A linear slide that overruns must be caught at the end of its body. This part carries two rubber buffers there and passes the blow into the body.

Heights are from the body's base, widths from its middle.
- Body end: 60 x 60 aluminium, open in the middle over a width of 42. M4 threads at ±25.5, height 37.5.
- Buffers: 15 across, M4 stud 10 long, at ±10, height 37.5, facing into the body.
- Worst blow: about 2.6 kN, shared by the two buffers and directed out of the body.
- Belt runs pass above height 51 and below 15. A pulley flange turns 13 behind the body's end face.
- The housing around it is pocketed to suit, and must stay unloaded.
- 800 a year, dry hall.

The blow bends a bar held at ±25.5 mm and pushed at ±10 mm. Each side sees 1,300 N x 15.5 mm = 20 Nm.

A flat bar 59 x 18 x 6 mm has 84 mm³ of section modulus at its 4 mm threaded holes, so the stress there is 240 MPa. S355 bears that. Common aluminium plate would be close to or past its yield point.

The outline is flat with R3 corners, so it is laser-cut from 6 mm plate. The holes are then drilled: two tapped M4 for the buffers and two of 4.5 mm for the screws. Zinc plating is enough for a dry hall.

At 18 mm high the bar covers the buffers' 15 mm and stays clear of both belt runs. The buffer studs stick out 4 mm behind it, which leaves 3 mm to the pulley flange.

The part in build123d (millimetres):

```python
"""Stop bar, drawn flat: x runs across from the body's middle, y up from height 37.5, and the face at z = 6 lies on the body's end."""

import math
from build123d import *

CLEAR = {3: 3.4, 4: 4.5, 5: 5.5, 6: 6.6}  # ISO 273 clearance holes
STOP_L = 59
STOP_H = 18
STOP_T = 6
STOP_R = 3
STOP_SCREW = 4
STOP_SCREW_Y = 25.5
BUFFER_Y = 10
BUFFER_THREAD = 4
SIDES = (-1, 1)
BASE = (Align.CENTER, Align.CENTER, Align.MIN)


def bore(at, along, d, depth, mouth=0.0, point=0):
    """Cuts a hole into the part being built: mouth is its lead-in, point the drill's angle if it ends in a cone."""
    with Locations(Plane(at, z_dir=along)):
        Cylinder(d / 2, depth, align=BASE, mode=Mode.SUBTRACT)
        if mouth:
            Cone(d / 2 + mouth, d / 2, mouth, align=BASE, mode=Mode.SUBTRACT)
        if point:
            with Locations((0, 0, depth)):
                Cone(d / 2, 0, d / 2 / math.tan(math.radians(point / 2)), align=BASE, mode=Mode.SUBTRACT)


with BuildPart() as part:
    with BuildSketch():
        RectangleRounded(STOP_L, STOP_H, STOP_R)
    extrude(amount=STOP_T)
    for side in SIDES:
        bore((side * BUFFER_Y, 0, 0), (0, 0, 1), BUFFER_THREAD, STOP_T)
        bore((side * STOP_SCREW_Y, 0, 0), (0, 0, 1), CLEAR[STOP_SCREW], STOP_T)

result = part.part
```
